A soft detergent hose of 6.4 mm bore has to be joined to the top of a pump head, and the joint must also be the seat of a check valve. Heights are from the head's top face. The port has a 10.8 mm smooth mouth, 2 mm deep with a lead-in, then M10 x 1 to 9 mm. Below, a spring lifts a 5.5 mm ball with 0.16 N against the underside of this part, 7.5 mm down. Suction should open the ball at 0.15 bar or less. In normal washing the ball is shut by water at up to 200 bar. The edge of a valve cap stands 17 mm from the port's axis. The hose is pushed on by hand. Detergents are mild alkaline ones. 20,000 are needed a year.

A 4 mm hole through the whole part makes the ball's seat at its lower edge. The spring's 0.16 N on 12.6 mm² means the ball opens at 0.13 bar.

Shut, the port's pressure pushes the part out over the 10.8 mm mouth with 1.8 kN. The M10 x 1 thread, 5.5 mm long, bears this at about 26 MPa in shear, which brass carries easily. An 8 x 1.5 O-ring in the 8.4 mm relief seals against the smooth mouth. The hexagon stops on the head and sets the seat 7.5 mm down, where the ball expects it.

The hexagon is 14 mm across flats, about 16 over corners, so a spanner clears the valve cap. Above it the hose slips over a cone that grows from 6 to 8 mm, then closes on a 6.5 mm neck behind the edge. All of it is turned from hexagon bar.

The model, in OpenSCAD:

```openscad
// Detergent barb. z = 0 is its underside, 7.5 mm below the head's top face; z points up, out of the port.

$fn = 96;

SOAP_HOLE = 4;
HEX = 14; // across the flats
CHAMFER = 0.7;
eps = 0.01;

// The turned outside, revolved about z
module body() {
    rotate_extrude()
        polygon([
            [0, 0],
            [10 / 2 - CHAMFER, 0],
            [10 / 2, CHAMFER],
            [10 / 2, 5.5],
            [8.4 / 2, 5.5],
            [8.4 / 2, 7.5],
            [6.5 / 2, 7.5],
            [6.5 / 2, 24],
            [8 / 2, 24],
            [8 / 2, 25],
            [6 / 2, 30],
            [0, 30]
        ]);
}

// The hexagon, with its corners on x
module hexagon() {
    translate([0, 0, 7.5])
        cylinder(h = 13 - 7.5, d = HEX / cos(30), $fn = 6);
}

module bore() {
    translate([0, 0, -eps])
        cylinder(h = 30 + 2 * eps, d = SOAP_HOLE);
}

difference() {
    union() {
        body();
        hexagon();
    }
    bore();
}
```
